- Purpose: carry a lead screw's thrust bearings and its motor under a deck, in line with each other.
- Datum: the screw's axis, y toward the service opening at the rear; z = 0 is the deck's underside.
- Deck: 3.4 holes at radius 15, at 0, 90, 180 and 270 degrees.
- Bearing sleeve: 21.98 across, down to z = -11; its collar rests on this part at z = 0.
- Motor plate: upper face at z = -37, with a 21.96 spigot 1.5 high and 4.5 holes at (±13.5, 23.5).
- Coupling: 16 across, from z = -33 to -15. Coupling and motor must come out to the rear with the deck in place.
- Neighbours in motion: a carriage with its face at x = -20, and vanes that come in to x = 21.5.
- Loads: 150 N thrust, 0.14 N m.
- For 150 machines a year, at 5 to 40 °C.

Alignment decides the form. One 22 bore runs through the whole block: its upper end centres the bearing sleeve and its lower end the motor plate's spigot, so both share an axis without any adjustment. That calls for a single milled piece; separate posts would add up their errors.

The block is 36 wide, 47 deep and 37 high, which leaves 2 to the carriage and 3.5 to the vanes. A window 18 wide is cut right through from front to rear, below a 12 thick bridge. It leaves two legs 9 wide, and the 16 coupling passes out between them. The bore survives as two arcs in the legs, enough to guide the spigot.

The bridge covers the sleeve's 11 mm and takes four M3 threads, 7 deep. The thrust pulls on these with 150 / 4 = 38 N each.

The legs run on to y = 29, so the motor plate's two M4 threads sit behind the motor, where a key reaches them.

The model, in build123d:

```python
"""Motor lantern. One bore centres both the thrust sleeve and the motor's plate. Here z = 0 is the foot, on the motor's plate, and the deck's underside is at z = 37. Shaft and coupling leave to the rear, between its two legs."""

import math
from build123d import *

RING_EDGE = 0.3
PITCH = {2: 0.4, 2.5: 0.45, 3: 0.5, 4: 0.7, 5: 0.8, 8: 1.25}
QUARTERS = (45, 135, 225, 315)
MOTOR_PILOT = 22
LANTERN_W, LANTERN_HEEL, LANTERN_H, LANTERN_BRIDGE, LANTERN_WINDOW, LANTERN_SCREW_R = 36, 11, 37, 12, 18, 15
LIFT_PLATE_SCREWS = [(side * 13.5, 23.5) for side in (-1, 1)]  # behind the motor
UP = (0, 0, 1)
DOWN = (0, 0, -1)
RIGHT = (1, 0, 0)
BACK = (0, 1, 0)
STANDS, HANGS = (Align.CENTER, Align.CENTER, Align.MIN), (Align.CENTER, Align.CENTER, Align.MAX)


def at(x, y, z, way=UP):
    """A place whose z axis points the given way."""
    return Location(Plane((x, y, z), x_dir=BACK if way[0] else RIGHT, z_dir=way))


def on(points, z, way=UP):
    return [at(x, y, z, way) for x, y in points]


def ring(radius, angles, turn=0, x=0):
    return [(x + radius * math.cos(math.radians(a + turn)), radius * math.sin(math.radians(a + turn))) for a in angles]


def drill(places, d, depth):
    with Locations(*places):
        Cylinder(d / 2, depth, align=HANGS, mode=Mode.SUBTRACT)


def tap(places, d, depth):
    """Blind threads; the tap drill goes three pitches deeper."""
    drill(places, d, depth)
    drill(places, d - PITCH[d], depth + 3 * PITCH[d])


def pad(x, y, z, length, width, radius):
    """A level rectangle with round corners."""
    with BuildSketch(Plane.XY.offset(z)) as sketch:
        with Locations((x, y)):
            if 2 * radius == width:
                SlotOverall(length, width)
            else:
                RectangleRounded(length, width, radius)
    return sketch.sketch


def rims(part, *which):
    """The circular edges about the z axis at the given (diameter, z)."""
    return [e for e in part.edges().filter_by(GeomType.CIRCLE)
            if any(abs(2 * e.radius - d) < 1e-3 and (e.arc_center - Vector(0, 0, z)).length < 1e-3 for d, z in which)]


def lantern_plan():
    return pad(0, LANTERN_HEEL / 2, 0, LANTERN_W, LANTERN_W + LANTERN_HEEL, 2)


with BuildPart() as part:
    extrude(lantern_plan(), LANTERN_H)
    Hole(MOTOR_PILOT / 2)
    chamfer(rims(part, (MOTOR_PILOT, LANTERN_H)), RING_EDGE)
    Box(LANTERN_WINDOW, 2 * LANTERN_W, LANTERN_H - LANTERN_BRIDGE, align=STANDS, mode=Mode.SUBTRACT)
    tap(on(ring(LANTERN_SCREW_R, QUARTERS, 45), LANTERN_H), 3, 7)
    tap(on(LIFT_PLATE_SCREWS, 0, DOWN), 4, 11)

result = part.part
```
